Each terminal of two small motors has to be connected to a circuit board, in a kit that beginners solder. The motors are fixed to the board. Datum: the centre of the link's hole, at the board's top face.

- Hole: 0.8 mm, in a board 1.6 mm thick, soldered on the underside.
- Terminal: a strip 1.4 mm wide and 0.15 mm thick. It leaves the motor's plastic cap 6.5 mm outward and 3.2 mm up, and rises at 45 degrees back toward the hole, ending 3.3 mm outward and 6.4 mm up. Its flat face lies 0.25 mm to one side of the hole's centre.
- The plastic softens under a soldering iron.
- Current: 0.13 A at most, 3 V.
- 80,000 a year, one shape for all four places.

With both ends fixed, a stiff bare wire does the job: it keeps its shape while it is soldered, and there is nothing to strip. It doesn't hold its own place, though: it is loose in the hole and its bend starts 1.3 mm above the board, so left alone it sinks and swings. The builder holds it against the strip with tweezers, with 1 mm of its lower end showing under the board, and solders that joint first. Only then is the board turned over for the joint at the hole. I use tinned copper of 0.5 mm. It drops easily into the 0.8 mm hole, and its 0.25 mm radius brings it flush against the terminal's face. At 0.13 A the voltage drop is negligible.

It rises straight from the hole and then bends once, by 45 degrees, so that it crosses the strip at a right angle. The crossing lies 3.9 mm out and 5.8 mm up. That is 0.8 mm short of the strip's tip and 3.7 mm along the strip from the plastic, as far from the cap as still leaves metal on both sides for solder. The wire runs 1.1 mm past the strip's centre line, so it covers the full width.

The bend radius is 1.5 mm. The lower end reaches 1 mm below the board for its joint. It is cut and bent in one pass.

The part in build123d (millimetres):

```python
"""Motor link. Up from its pad, then square across the terminal."""

import math
from build123d import *

BOARD_T = 1.6
MOTOR_X, WINDOW_Y = 6.4, 31.25
LEAD_TAIL = 2.6  # clipped leads end so far under the top face
SLANT = 45  # of the shafts to the board
MOTOR_DEPTH = 12  # along the shaft, from the middle of the board's opening for the motor to the base of the motor's steel frame
LINK_D, LINK_R, LINK_PAD_Y, LINK_AT, LINK_PAST = 0.5, 1.5, 20.7, 21.4, 1.1  # it crosses the terminal at LINK_AT
SIDES = (1, -1)  # left, right


def polar(radius, angle):
    return radius * math.cos(math.radians(angle)), radius * math.sin(math.radians(angle))


def bent_wire(points, diameter, radius):
    """Round wire through the points, with bends of that radius."""
    with BuildPart() as wire:
        with BuildLine() as path:
            FilletPolyline(*points, radius=radius)
        with BuildSketch(Plane(points[0], z_dir=Vector(points[1]) - Vector(points[0]))):
            Circle(diameter / 2)
        sweep(path=path.wire())
    return wire.part


MOTORS = [Location((MOTOR_X, side * WINDOW_Y, -BOARD_T / 2), (side * SLANT, 0, 0)) * Pos(0, 0, -MOTOR_DEPTH) for side in SIDES]
CROSSING = (MOTORS[0] * Pos(0, 0, LINK_AT)).position
LINK_REACH, LINK_RISE = CROSSING.Y - LINK_PAD_Y, CROSSING.Z
LINK_KNEE = LINK_RISE - LINK_REACH * math.tan(math.radians(SLANT))

run, rise = polar(LINK_PAST, SLANT)

result = bent_wire([(0, 0, -LEAD_TAIL), (0, 0, LINK_KNEE), (LINK_REACH + run, 0, LINK_RISE + rise)], LINK_D, LINK_R)
```
